The front end of a 350 kg cleaning robot rests on one swivel caster. Please design the piece that carries this caster between the two chassis rails.

Sizes in mm, with x from the centre line, y rearward from the drive axle and z from the floor:
- The rails' inner faces stand at x ±192, and are plain steel from z 66 to 165 here.
- The caster's top plate is 100 × 85, with its upper face at z 128. Four M8 screws come up through it at x ±40, y −762 and −702. The plate is 4 thick and the screws are 12 long.
- Leads cross above z 190.

The load is the caster's full rating, 200 kg, bumps included. It acts 35 mm beside the swivel's axis, in any direction. The floor below is wet with detergent. We build 800 robots a year.

The caster needs a flat seat at z 128 and four threads, with steel on both sides to weld to. A plain rectangle of S235, 384 × 110 and 8 mm thick, gives that. It is laser-cut and tapped; nothing is bent.

The thickness serves two ends. The M8 screws reach 8 mm beyond the caster's plate, so they use the whole thickness and end flush. And it carries the load: taken as freely supported at the rails, and with the wheel turned sideways, the nearer rail bears 1,960 × 227 / 384 = 1,159 N. At the screws, 152 mm from it, that gives 176 Nm. Across a row of two holes 94 mm of width remain, so the stress is 176,000 / (94 × 8² / 6) = 176 MPa, against a yield of 235. The welded ends lower it further.

At 110 mm the plate reaches 12.5 mm beyond the caster's own on either side. It is powder coated with the chassis, threads masked.

The part in CadQuery (millimetres):

```python
"""Caster plate."""

import cadquery as cq

CASTER_Y = -732
CASTER_H = 128
CASTER_BOLTS = [(x, CASTER_Y + y) for x in (-40, 40) for y in (-30, 30)]
RAIL_T = 8
RAIL_X = 192

plate = (
    cq.Workplane("XY", origin=(0, 0, CASTER_H))
    .center(0, CASTER_Y)
    .rect(2 * RAIL_X, 110)
    .extrude(RAIL_T)
)
holes = (
    cq.Workplane("XY", origin=(0, 0, CASTER_H))
    .pushPoints(CASTER_BOLTS)
    .circle(8 / 2)
    .extrude(RAIL_T)
)

result = plate.cut(holes)
```
